This part holds one pawl under the end of a microplate stack, guides plates, and is half the magazine's feet. Datum: stack's middle, deck top Z = 0, X outward.

- Channel end face: X = 66, bottom Z = -23; M3 studs project 6.5 mm at Y = ±33, Z = -7.
- Pawl: 32 mm wide, on a 3 x 42 mm pin along Y at X = 70, Z = -42; tip at Z = -29, tail to Z = -54, shut when upright. Tail half-thickness 2 mm. Spring: 4.4 mm wide, at Z = -32, from X = 69.5 to 80.
- Yoke: pushes the tail inward from below and so swings the pawl 19 degrees open, tip outward. It works at Y = 11 to 15 on one carrier and Y = -11 to -15 on the opposite one, X = 68 to 80, and rises to Z = -46.8.
- Fixed guide groove: 42.4 mm wide, floor X = 83.2, Z = -3 to -28; beside it X stays below 78.
- Deck opening: Y = ±48.5.
- Plates, 127.76 x 85.48 mm, rise up to 2 mm off centre.
- A shuttle passes within X = 67.2, up to Z = -51.
- Feet reach Z = -55, at least 90 mm apart overall.
- Load: 25 N, snatched 75 N. Dry; 600 a year.

Plates, a guide groove and a pawl all rub on this part without oil, so it is milled from acetal.

Its middle is 42 mm wide and reaches X = 83, which leaves 0.2 mm to the groove on every side. A 32.5 mm pocket takes the pawl, and its shallow floor at X = 72 stops the tail. The pin sits in two lugs of 4.75 mm: 75 N / (2 x 4.75 x 3) = 2.6 MPa.

Two ribs and two wings guide the plate. With the opposite carrier they form a mouth of 132 x 91 mm, which catches a plate 2 mm off centre, and narrow to 128.6 x 87 mm. A plate then has 0.4 mm at each end, so it lies centrally over the pawls. Above, the ribs open again by 0.7 mm toward the channel.

Two legs end at Z = -55 and span 96 mm. They start at X = 72, nearly 5 mm outside the shuttle. The studs clamp walls of 3.5 mm, with their nuts in 9 mm wells.

The part in CadQuery (millimetres):

```python
"""Pawl carrier. Its middle holds the pawl and slides into the fixed guide groove; its two legs end level with its toe, outside the shuttle's path; its ribs and wings lead a plate in.

X and Y are the brief's; the deck's top, the brief's Z = 0, lies at Z = 171 here."""

import cadquery as cq

SIDES = (-1, 1)
PIN_D = 3
CLEARANCE = {1.6: 1.8, 2: 2.4, 2.5: 2.9, 3: 3.4, 4: 4.5}
SHEET = 1.5
DECK_TOP = 171
CHANNEL_X = 66
CHANNEL_LOW = 148
THROAT_X, THROAT_Y, THROAT_Z, THROAT_EXIT = 64.3, 43.5, (141, 146), 0.7  # under the channels the pawl carriers make a throat of 128.6 x 87, which centres a plate over the pawls
MOUTH_X, MOUTH_Y, MOUTH_Z, RIB_Y, WING_X = CHANNEL_X, 45.5, 135, (25, 35), 54  # it flares to 132 x 91 below, on two ribs and two wings of each carrier
COLLAR_T = 3.5
PAWL_X = 70
PAWL_Z = 129
PAWL_W = 32
PAWL_TAIL = 10
PAWL_TIP_Z = 142
PAWL_SPRING_Z, PAWL_SPRING_X, PAWL_SPRING_L = PAWL_Z + 10, 69.5, 10.5
CARRIER_X, CARRIER_HALF, CARRIER_STUD_Y, CARRIER_STUD_Z, CARRIER_CHAMFER = 83, 21, 33, 164, 1
CARRIER_LEG_X, CARRIER_LEG_Y, CARRIER_LEG_W, CARRIER_LEG_R = 77.5, 48, 10, 4.2  # a lifted magazine stands on its carriers' four legs


def block(xs, ys, zs):
    """A box between the given limits."""
    return (
        cq.Workplane("XY")
        .box(abs(xs[1] - xs[0]), abs(ys[1] - ys[0]), abs(zs[1] - zs[0]))
        .translate((sum(xs) / 2, sum(ys) / 2, sum(zs) / 2))
    )


CARRIER_STUDS = [(s * CARRIER_STUD_Y, CARRIER_STUD_Z) for s in SIDES]
NUT_SEAT = SHEET + COLLAR_T  # how far each nut stands from its stud's head


def throat(mouth, narrowest):
    """The way of a plate up through a carrier, as (distance from the stack's middle, z): a long lead-in, a land, and a short lead-in from the channel above."""
    return [(mouth, MOUTH_Z), *[(narrowest, z) for z in THROAT_Z], (narrowest + THROAT_EXIT, CHANNEL_LOW - 0.2)]


RIB, WING = throat(MOUTH_X, THROAT_X), throat(MOUTH_Y, THROAT_Y)

low, toe, back, leg = PAWL_Z - 4, PAWL_Z - PAWL_TAIL - 3, PAWL_X + 6.5, CARRIER_LEG_Y - CARRIER_LEG_W

carrier = (
    cq.Workplane("YZ", origin=(CHANNEL_X, 0, 0))
    .polyline([(-CARRIER_HALF, DECK_TOP), (-CARRIER_HALF, low), (-8, low), (-8, toe), (8, toe), (8, low), (CARRIER_HALF, low), (CARRIER_HALF, DECK_TOP)])
    .close()
    .extrude(CARRIER_X - CHANNEL_X)
    .edges("|X and (not >Z)")
    .fillet(2)
    .faces(">X")
    .edges()
    .chamfer(CARRIER_CHAMFER)
)

side = [(CARRIER_HALF, low + 5), (CARRIER_HALF, MOUTH_Z), (leg, MOUTH_Z), (leg, toe), (CARRIER_LEG_Y, toe), (CARRIER_LEG_Y, DECK_TOP)]
legs = (
    cq.Workplane("YZ", origin=(CHANNEL_X, 0, 0))
    .polyline([*side, *[(-y, z) for y, z in side[::-1]]])
    .close()
    .extrude(CARRIER_LEG_X - CHANNEL_X)
    .edges("|X")
    .filter(lambda e: abs(e.Center().z - MOUTH_Z) < 0.01)
    .fillet(CARRIER_LEG_R)
    .edges("|X and <Z")
    .fillet(1)
)
carrier = carrier.union(legs)

for s in SIDES:
    carrier = carrier.cut(block((CHANNEL_X, PAWL_X + 2), (s * (leg - CARRIER_LEG_R), s * CARRIER_LEG_Y), (toe, MOUTH_Z)))  # each leg is set back with the round of its root
    rib = (
        cq.Workplane("XZ", origin=(0, s * sum(RIB_Y) / 2, 0))
        .polyline([*RIB, (CHANNEL_X, RIB[-1][1])])
        .close()
        .extrude((RIB_Y[1] - RIB_Y[0]) / 2, both=True)
    )
    wing = (
        cq.Workplane("YZ", origin=(WING_X, 0, 0))
        .polyline([(s * y, z) for y, z in (*WING, (CARRIER_LEG_Y, WING[-1][1]), (CARRIER_LEG_Y, MOUTH_Z))])
        .close()
        .extrude(CHANNEL_X - WING_X)
    )
    carrier = carrier.union(rib).union(wing)

for depth, bottom in ((PAWL_X + 2, toe - 6), (back, low - 3)):  # the tail stops on the shallow floor
    pocket = block((CHANNEL_X, depth), (-(PAWL_W + 0.5) / 2, (PAWL_W + 0.5) / 2), (bottom, PAWL_TIP_Z + 4))
    carrier = carrier.cut(pocket.edges("|X").fillet(2))

pin_hole = cq.Workplane("XZ", origin=(PAWL_X, CARRIER_HALF, PAWL_Z)).circle((PIN_D - 0.05) / 2).extrude(2 * CARRIER_HALF)
spring_hole = cq.Workplane("YZ", origin=(PAWL_SPRING_X, 0, PAWL_SPRING_Z)).circle(5 / 2).extrude(PAWL_SPRING_L)
stud_holes = (
    cq.Workplane("YZ", origin=(CHANNEL_X - SHEET, 0, 0))
    .pushPoints(CARRIER_STUDS)
    .circle(CLEARANCE[3] / 2)
    .extrude(NUT_SEAT)
)
nut_holes = (
    cq.Workplane("YZ", origin=(CHANNEL_X - SHEET + NUT_SEAT, 0, 0))
    .pushPoints(CARRIER_STUDS)
    .circle(9 / 2)
    .extrude(CARRIER_X - (CHANNEL_X - SHEET + NUT_SEAT))
)

result = carrier.cut(pin_hole).cut(spring_hole).cut(stud_holes).cut(nut_holes)
```
